The kiosk's glazed side door is a 1.5 mm steel sheet with a large window cut in it, and alone it twists when someone pulls a corner. A stiffening ring on its inner face is to cure that. Two uprights are settled; you have the short member that joins them at top and bottom, 400 a year.

Measure from the front upright's inner face: the rear one's is at 180 mm. At the top the member has 20 mm of room across its length, between the door jamb's edge and the acrylic pane, and it must touch neither. It lies flat on the sheet and is joined to sheet and uprights for good. The upper one also carries a switch magnet, 44 × 14 mm, bonded to the side that faces into the kiosk.

A 500 N push on the pane puts about 125 N on the middle of each member.

Twist is the fault to cure, and only a closed section resists it well. In 15 × 15 × 1.5 tube the torsion constant is about 1.5 × 13.5³ = 3700 mm⁴. The same steel laid flat has 54 × 1.5³ / 3 = 61.

15 mm leaves 5 mm of the room to share between jamb and pane. The corners are rounded to 3 mm, so the magnet is bonded to a flat 9 mm wide.

Bending hardly counts: 125 × 180 / 4 = 5600 N mm on about 290 mm³ is 19 MPa. The 1.5 mm wall matches the door's sheet, so both heat alike when they are welded.

It is S235 tube, sawn square to 180 mm, +0/−0.5, so that it drops between the uprights; the welds close the gap. There are no holes.

CAD program (build123d, mm):

```python
"""Side door rail, drawn on end: z = 0 lies on the front upright's inner face, and z runs toward the rear one."""

from build123d import *

DOOR_Y = (-300, -62)
DOOR_TUBE = (15, 1.5, 3)
DOOR_TUBE_INSET = 14


def rect(x0, x1, y0, y1, r=0):
    with BuildSketch() as sketch:
        with Locations(((x0 + x1) / 2, (y0 + y1) / 2)):
            RectangleRounded(abs(x1 - x0), abs(y1 - y0), r) if r else Rectangle(abs(x1 - x0), abs(y1 - y0))
    return sketch.sketch


def centred(width, height, r=0, at=(0, 0)):
    return rect(at[0] - width / 2, at[0] + width / 2, at[1] - height / 2, at[1] + height / 2, r)


ALONG_Y = Plane.XZ  # sketches in x and z; its normal is -y


def pad(sketch, start, end, plane=Plane.XY, mode=Mode.ADD):
    """Extrudes a sketch between two coordinates along x, y or z, whichever is square to the plane."""
    way = plane.z_dir * (-1 if plane is ALONG_Y else 1)
    extrude((Pos(way * start) * plane.location * sketch).faces(), amount=end - start, dir=way, mode=mode)


length = DOOR_Y[1] - DOOR_Y[0] - 2 * (DOOR_TUBE_INSET + DOOR_TUBE[0])

side, wall, corner = DOOR_TUBE
with BuildPart() as tube:
    pad(centred(side, side, corner) - centred(side - 2 * wall, side - 2 * wall, corner - wall), 0, length)

result = tube.part
```
